This piece joins a piezo stage's frame to its platform, which moves 30 µm along x without play or grease and resists by under 2 N/µm, at -20 to 80 °C; 300 a year, within 14 mm height. From the base's centre, the frame takes M4 cap screws on 54 x 40 mm and the platform 1 kg on M3 screws, 22 mm square; on the axis at z 6.6 lie a 42 mm actuator (end faces 5.2 wide, 7 high, with flanges 9.8 wide that start 2 mm back from them) that hardly grows with heat, footed on the frame at x 28, an M3 x 0.35 platform screw behind it, and 8 mm disc springs pressing the platform at x -19.5 with 200 N from an M9 x 0.75 frame screw. The rear face, x -32, takes a 16 x 8.4 mm board, 1.9 mm wire sleeves at (y, z) = (-11, 3.2) and (11, 6), and M2 screws at (±15, 6) and (-10.5, 8); underneath goes a 0.5 mm cover of crossed 58 x 33 and 41 x 44 mm rectangles, with M2 screws on 32 x 38 mm.

No play and no grease means bending, not sliding, so frame, leaves and platform are one block of 7075-T6, 64 x 50 x 12 mm. It is milled, lapped on the base and slit by wire.

Each corner has two leaves in series, 0.65 mm thick, 7.3 mm long and 10.5 mm high. All eight together resist by about 0.85 N/µm. Each takes half the movement, which halves the stress. That matters because the aluminium outgrows the actuator by about 1 µm/K, 60 µm by 80 °C.

The slits are 0.35 mm wide, and each has its own 1.6 mm start hole for the wire. The load pad stands 0.2 mm above the frame, and the platform's underside is cut back 1.5 mm, so neither load nor base bridges the slits.

The actuator's room opens downward and leaves a 2 mm roof under the pad. Its corners are R2.25 for an end mill. The wire ways are round-topped and curve into open wells, so leads meet no sharp turn.

CAD program (CadQuery, mm):

```python
"""Body."""

import math

import cadquery as cq

LENGTH, WIDTH, HEIGHT = 64, 50, 12
EDGE = 0.25
PAD, PAD_TOP, PAD_EDGE = (39.2, 29.4), 12.2, 0.15  # the load stands clear of the frame
MOUNT_PITCH, MOUNT_D, MOUNT_BORE = (54, 40), 4.5, 8  # ISO 4762 M4
MOUNT_BORE_DEPTH = 4.5
LOAD_PITCH, LOAD_SINK = 22, 4
LOAD_THREAD = 6
TAP_DRILL = {2: 1.6, 3: 2.5}  # ISO 261: M2, M3
RUN_OUT = 1.6  # drilled beyond a blind thread
REAR = -LENGTH / 2
SLIT, SLIT_PITCH, START_D, START_SINK = 0.35, 1, 1.6, 1.8
FLEXURE_X, SIDE_Y = 21.5, 15.6
FOLD_Y, LEAF_FROM, LEAF_TO = 5, 6.7, 14
START_HOLES = [(SLIT_PITCH - FLEXURE_X, 0), (0, SIDE_Y), (SLIT_PITCH + FLEXURE_X, 0), (0, -SIDE_Y)]
AXIS_Z, FOOT_X = 6.6, 28
STACK_LENGTH = 36
CAP_H = 7
CAP_T = 3
CAP_PLAY = 0.1  # the caps' flanges centre the stack in its room within this
STACK_X = FOOT_X - CAP_T - STACK_LENGTH / 2
TIP_X = STACK_X - STACK_LENGTH / 2 - CAP_T
SEATER_D = 3
TIP_STANDS = 0.5
SPRING_BORE = 8.3
SPRING_SEAT_X = -19.5
LOADER_D = 9
LOADER_THREAD = 9.1
LID_ARMS = [(58, 33), (41, 44)]
LID_R = 2
LID_PLAY = 0.35
LID_SEAT = 1.2
LID_SCREWS, LID_THREAD = (32, 38), 4.5
RECESSES = [(-a / 2 - LID_PLAY, a / 2 + LID_PLAY, -b / 2 - LID_PLAY, b / 2 + LID_PLAY, LID_R + LID_PLAY, LID_SEAT) for a, b in LID_ARMS]
RELIEF = (-23.5, 23.5, -16.3, 16.3, 2.25, 1.5)  # platform and leaves clear the cover
STACK_ROOM = (TIP_X - TIP_STANDS, FOOT_X, -FOLD_Y, FOLD_Y, 2.25, AXIS_Z + CAP_H / 2 + CAP_PLAY)
WIRE_HOLES = [(-11, 3.2), (11, 6)]
WIRE_HOLE = 2
WAY_W, WAY_TOP, WAY_X, WAY_R = 2, 3, -24.3, 3.5  # round-topped, and curved into the wells, so that the leads meet no corner
WAY_Y = FOLD_Y - WAY_W / 2
WELL_X, WELL_Y, WELL_R, WELL_OVER = (-28.5, -24), (5.5, 13), 1.75, 2
WELLS = [(*WELL_X, *sorted(s * y for y in WELL_Y), WELL_R, z + WELL_OVER) for s, (_, z) in zip((-1, 1), WIRE_HOLES)]
WIRE_WAYS = [[(TIP_X + CAP_T, s * WAY_Y), (WAY_X, s * WAY_Y), (sum(WELL_X) / 2, s * sum(WELL_Y) / 2)] for s in (-1, 1)]
EARTH_AT = (-10.5, 8)
COVER_SCREWS, REAR_THREAD = [(y, HEIGHT / 2) for y in (-15, 15)], 4.8
BOARD = (16, 8.4)
BOARD_R = 1
BOARD_SEAT, BOARD_PLAY = 0.4, 0.2  # let in, so that the cables pass straight over it
BOARD_ROOM = (BOARD[0] + 2 * BOARD_PLAY, BOARD[1] + 2 * BOARD_PLAY, BOARD_R + BOARD_PLAY)


def slits():
    """The four slits that free the platform, each as its straight runs."""
    ends, sides = [], []
    for x in (-FLEXURE_X, FLEXURE_X):
        front, back = x + SLIT_PITCH, x - SLIT_PITCH
        ends.append([((front, -LEAF_TO), (front, LEAF_TO))]
                    + [((front, s * FOLD_Y), (back, s * FOLD_Y)) for s in (-1, 1)]
                    + [((back, s * FOLD_Y), (back, s * LEAF_TO)) for s in (-1, 1)])
    for s in (-1, 1):
        sides.append([((-FLEXURE_X, s * SIDE_Y), (FLEXURE_X, s * SIDE_Y))]
                     + [((x, s * SIDE_Y), (x, s * LEAF_FROM)) for x in (-FLEXURE_X, FLEXURE_X)])
    return ends + sides


body = (
    cq.Workplane()
    .box(LENGTH, WIDTH, HEIGHT, centered=(True, True, False))
    .edges("|Z").chamfer(EDGE)
    .edges("#Z").chamfer(EDGE)
    .union(cq.Workplane().box(*PAD, PAD_TOP, centered=(True, True, False)))
    .faces(">Z").edges().chamfer(PAD_EDGE)
)
body = (
    body.copyWorkplane(cq.Workplane(origin=(0, 0, HEIGHT)))
    .rarray(*MOUNT_PITCH, 2, 2).cboreHole(MOUNT_D, MOUNT_BORE, MOUNT_BORE_DEPTH)
    .pushPoints(START_HOLES).cskHole(START_D, START_SINK, 90)
)
body = (
    body.copyWorkplane(cq.Workplane(origin=(0, 0, PAD_TOP)))
    .rarray(LOAD_PITCH, LOAD_PITCH, 2, 2).cskHole(3, LOAD_SINK, 90, LOAD_THREAD)
    .rarray(LOAD_PITCH, LOAD_PITCH, 2, 2).hole(TAP_DRILL[3], LOAD_THREAD + RUN_OUT)
)

for x0, x1, y0, y1, radius, ceiling in [*RECESSES, RELIEF, STACK_ROOM, *WELLS]:
    body = body.cut(
        cq.Workplane(origin=((x0 + x1) / 2, (y0 + y1) / 2, 0))
        .rect(x1 - x0, y1 - y0)
        .extrude(ceiling)
        .edges("|Z").fillet(radius)
    )

for way in WIRE_WAYS:
    points = [cq.Vector(*p) for p in way]
    course = cq.Wire.makePolygon(points).fillet(WAY_R)
    body = body.cut(
        cq.Workplane(cq.Plane(points[0], xDir=(0, 0, 1), normal=(-1, 0, 0)))
        .slot2D(2 * WAY_TOP, WAY_W)
        .sweep(course)
    )

body = body.cut(
    cq.Workplane("YZ", origin=(REAR, 0, HEIGHT / 2))
    .rect(*BOARD_ROOM[:2])
    .extrude(BOARD_SEAT)
    .edges("|X").fillet(BOARD_ROOM[2])
)
body = (
    body.copyWorkplane(cq.Workplane(origin=(0, 0, LID_SEAT)))
    .rarray(*LID_SCREWS, 2, 2).circle(2 / 2).cutBlind(LID_THREAD)
    .rarray(*LID_SCREWS, 2, 2).circle(TAP_DRILL[2] / 2).cutBlind(LID_THREAD + RUN_OUT)
)
body = (
    body.copyWorkplane(cq.Workplane("YZ", origin=(REAR, 0, 0)))
    .pushPoints([*COVER_SCREWS, EARTH_AT]).circle(2 / 2).cutBlind(REAR_THREAD)
    .pushPoints([*COVER_SCREWS, EARTH_AT]).circle(TAP_DRILL[2] / 2).cutBlind(REAR_THREAD + RUN_OUT)
    .pushPoints(WIRE_HOLES).circle(WIRE_HOLE / 2).cutBlind(sum(WELL_X) / 2 - REAR)
    .pushPoints([(0, AXIS_Z)]).circle(LOADER_D / 2).cutBlind(LOADER_THREAD)
    .pushPoints([(0, AXIS_Z)]).circle(SPRING_BORE / 2).cutBlind(SPRING_SEAT_X - REAR)
    .pushPoints([(0, AXIS_Z)]).circle(SEATER_D / 2).cutBlind(TIP_X - REAR)
)

runs = cq.Sketch()
for start, end in sum(slits(), []):
    middle = ((start[0] + end[0]) / 2, (start[1] + end[1]) / 2)
    angle = 90 if start[0] == end[0] else 0
    runs = runs.push([middle]).slot(math.dist(start, end), SLIT, angle)
runs = runs.reset().clean()
body = body.cut(cq.Workplane().placeSketch(runs).extrude(PAD_TOP))

result = body
```
